This tray is the lowest part of a training drone: it holds battery and payload and takes the landings. Origin at the aircraft's centre, y forward.

- It hangs on four M3 posts at (±42, ±51), whose lower ends need threads here.
- Rubber feet, 18 mm across and 8 high, are glued under it at (±37.8, ±37.8). Screws with 6 mm heads, in the part above, are fitted and driven from below along the feet's axes.
- The battery is 72 mm wide and 70 long, centred at y = -8. One 15 mm strap goes across it and one fore and aft.
- A payload up to 40 mm wide has its own 15 mm strap, centred at y = 43.

In a hard landing each foot pushes up with about 145 N, of which some 90 N goes on into the nearest post. Outdoor use, white. 120 a year.

Battery, payload and feet all want a flat plate, so it is 1.5 mm 6061-T6, cut by laser and powder-coated. Each foot is 13.8 mm from its post, and the sheet bends over that distance. I estimate about half of the 240 MPa yield; a drop test has to confirm it.

The size is 94 x 114 mm, with 5 and 6 mm from the posts' centres to the edges. The posts' threads are in clinch nuts, since 1.5 mm of aluminium gives only three turns of M3. Their 4.2 mm holes are drilled in a jig and the seats stay free of coating.

Over each foot a 7 mm hole passes the 6 mm screw head and its driver, so the tray needn't come off first.

Strap slots are 18 x 2.5 mm. The pair across the battery starts right at its 72 mm width, so the strap pulls straight down its sides. The fore-and-aft pair is 52 mm apart, under the battery and near its ends. The payload's pair leaves 47 mm. There is no drain hole, since water runs off the flat plate at its edges and through the slots. A 3 mm hole at (32, -41) would be 6.6 mm from the rear right foot's axis, so the 18 mm rubber would cover it completely. It would drain nothing, and leave only 1.6 mm of sheet beside the 7 mm hole, where landings bend the tray.

CAD program (build123d, mm):

```python
"""Tray."""

import math
from build123d import *

QUADRANTS = [(1, 1), (-1, 1), (-1, -1), (1, -1)]  # front right, front left, rear left, rear right
SIDES = (-1, 1)
SHEET_T = 1.5
TRAY_W, TRAY_L, TRAY_R = 94, 114, 1.5
CLINCH_HOLE = 4.2
TRAY_ACCESS_D = 7  # for the driver of the deck screws, through tray and feet
PAYLOAD_W, PAYLOAD_Y = 47, 43  # between the slots of the payload's strap
POST_X = 42
POST_Y = 51
ARM_ANGLES = [45, 135, 225, 315]
ROOT_BOLTS = (27, 41, 53.5)
PACK_W = 72
PACK_Y = -8
STRAP_SLOT = (18, 2.5)
LONG_SPAN = 52


def four(x, y):
    return [(sx * x, sy * y) for sx, sy in QUADRANTS]


def polar(r, angle):
    return r * math.cos(math.radians(angle)), r * math.sin(math.radians(angle))


STANDOFFS = [polar(ROOT_BOLTS[-1], a) for a in ARM_ANGLES]
POSTS = four(POST_X, POST_Y)

with BuildPart() as tray:
    with BuildSketch():
        RectangleRounded(TRAY_W, TRAY_L, TRAY_R)
        with Locations(*[(s * (wide + STRAP_SLOT[1]) / 2, y) for wide, y in ((PACK_W, PACK_Y), (PAYLOAD_W, PAYLOAD_Y)) for s in SIDES]):
            SlotOverall(*STRAP_SLOT, rotation=90, mode=Mode.SUBTRACT)  # for the straps across pack and payload
        with Locations(*[(0, PACK_Y + s * (LONG_SPAN + STRAP_SLOT[1]) / 2) for s in SIDES]):
            SlotOverall(*STRAP_SLOT, mode=Mode.SUBTRACT)  # for the strap that stops the pack fore and aft
        with Locations(*STANDOFFS):
            Circle(TRAY_ACCESS_D / 2, mode=Mode.SUBTRACT)
    extrude(amount=SHEET_T)
    with Locations(*POSTS):
        Hole(CLINCH_HOLE / 2)

result = tray.part
```
